Please design the removable support for a 47 mm filter membrane, 0.15 mm thick. It drains the middle 40 mm while 0.91 bar of vacuum pulls from below.

Datum is the top of the lip it rests on, 33 to 36 mm in diameter. An O-ring pushes up between 36 and 40 mm. The lip's pedestal is 43 mm across, with 5 mm of free depth outside it. Six ribs at radii 7 to 12 mm stand at -0.3. Filtrate must fall inside the lip.

A funnel foot, 40 mm inside and 46 outside, is wedged down by a twist lock to a nominal +3.1; the wedge takes up 0.5 mm either way. It should clamp the membrane's edge with 80 N, or 150 under vacuum. The support drops between four equally spaced tabs, 19 mm wide, that leave 51 mm. Forceps reach the membrane only between tabs, however the support lies. Upside-down fitting must be noticed. No metal; steam at 121 °C; 3,000 a year.

With the foot at +3.1 and 0.15 mm of membrane, 2.95 mm is left. I make the disc 3 mm thick, so its overhanging edge bends 0.05 mm and acts as the clamp's spring. Polypropylene suits that, takes the steam, and moulds in a simple two-plate tool.

Ring grooves 1 mm wide and 0.7 mm deep support the membrane closely. They feed eight radial channels and sixteen 1.5 mm holes at radii 5.5 and 13.5 mm, clear of the ribs and inside the lip.

The disc is 50 mm across, to pass the tabs. A rim 1.2 mm high forms a 47.4 mm seat. Two notches reach in to 22.5 mm radius, so the membrane overhangs by 1 mm for forceps. They are 135° apart; with tabs every 90°, one or the other faces a gap.

Six pegs, 3 mm long, centre the disc round the pedestal with 0.2 mm of play. Upside down, they hold the funnel 2.9 mm too high to lock.

CAD program (build123d, mm):

```python
"""Support disc."""

from build123d import *

MEMBRANE_D = 47
OPEN_D = 40
DISC_D, DISC_T = 50, 3
SEAT_D, SEAT_H, SEAT_LEAD = MEMBRANE_D + 0.4, 1.2, 0.4  # 47 mm filter seat
NOTCH_W, NOTCH_R, NOTCHES_APART = 8, 22.5, 135  # forceps pass under the membrane; one or the other faces a gap between tabs
PEGS, PEG_W, PEG_T, PEG_H, PEG_PLAY = 6, 4, 1.2, 3, 0.2  # centre the disc; upside down they keep the funnel from locking
GROOVES, GROOVE_W, GROOVE_PITCH, GROOVE_DEPTH = 9, 1, 2, 0.7
CHANNELS, CHANNEL_W, CHANNEL_DEPTH = 8, 1.2, 1.2
DRAIN_D, DRAIN_RADII = 1.5, (5.5, 13.5)
PEDESTAL_OUT = 21.5


def section(points, plane=Plane.XZ):
    """A face through the corners (r, z); (r, z, R) is a rounded corner."""
    with BuildSketch(plane) as sketch:
        Polygon(*[p[:2] for p in points], align=None)
        for r, z, radius in (p for p in points if len(p) == 3):
            fillet(sketch.vertices().sort_by_distance((r, z, 0))[0], radius)
    return sketch.sketch


def peg():
    """One of the pegs under the disc that stand round the pedestal."""
    inner = PEDESTAL_OUT + PEG_PLAY
    with BuildPart() as block:
        extrude(section([(inner, 0), (inner, -PEG_H + 1), (inner + 0.4, -PEG_H), (inner + PEG_T, -PEG_H), (inner + PEG_T, 0)]),
                amount=PEG_W / 2, both=True)
    return block.part


groove_radii = [OPEN_D / 2 - k * GROOVE_PITCH for k in range(GROOVES)]
channel_in, channel_out = groove_radii[-1] - GROOVE_W / 2, OPEN_D / 2 - GROOVE_W / 2
top = DISC_T + SEAT_H
with BuildPart() as disc:
    revolve(section([(0, 0), (DISC_D / 2 - 0.1, 0, 0.4), (DISC_D / 2, DISC_T), (DISC_D / 2, top), (SEAT_D / 2 + SEAT_LEAD, top),
                     (SEAT_D / 2, top - SEAT_LEAD), (SEAT_D / 2, DISC_T), (0, DISC_T)]))
    with BuildSketch():
        with PolarLocations(NOTCH_R + NOTCH_W / 2, 2, angular_range=NOTCHES_APART, endpoint=True):
            RectangleRounded(NOTCH_W, NOTCH_W, 1.5)
    extrude(amount=top, mode=Mode.SUBTRACT)
    with PolarLocations(0, PEGS, 180 / PEGS):
        add(peg())
    with BuildSketch(Plane.XY.offset(DISC_T)):
        for r in groove_radii:
            Circle(r)
            Circle(r - GROOVE_W, mode=Mode.SUBTRACT)
    extrude(amount=-GROOVE_DEPTH, mode=Mode.SUBTRACT)
    with BuildSketch(Plane.XY.offset(DISC_T)):
        with PolarLocations((channel_in + channel_out) / 2, CHANNELS):
            Rectangle(channel_out - channel_in, CHANNEL_W)
    extrude(amount=-CHANNEL_DEPTH, mode=Mode.SUBTRACT)
    for r in DRAIN_RADII:
        with PolarLocations(r, CHANNELS):
            Hole(DRAIN_D / 2)

result = disc.part
```
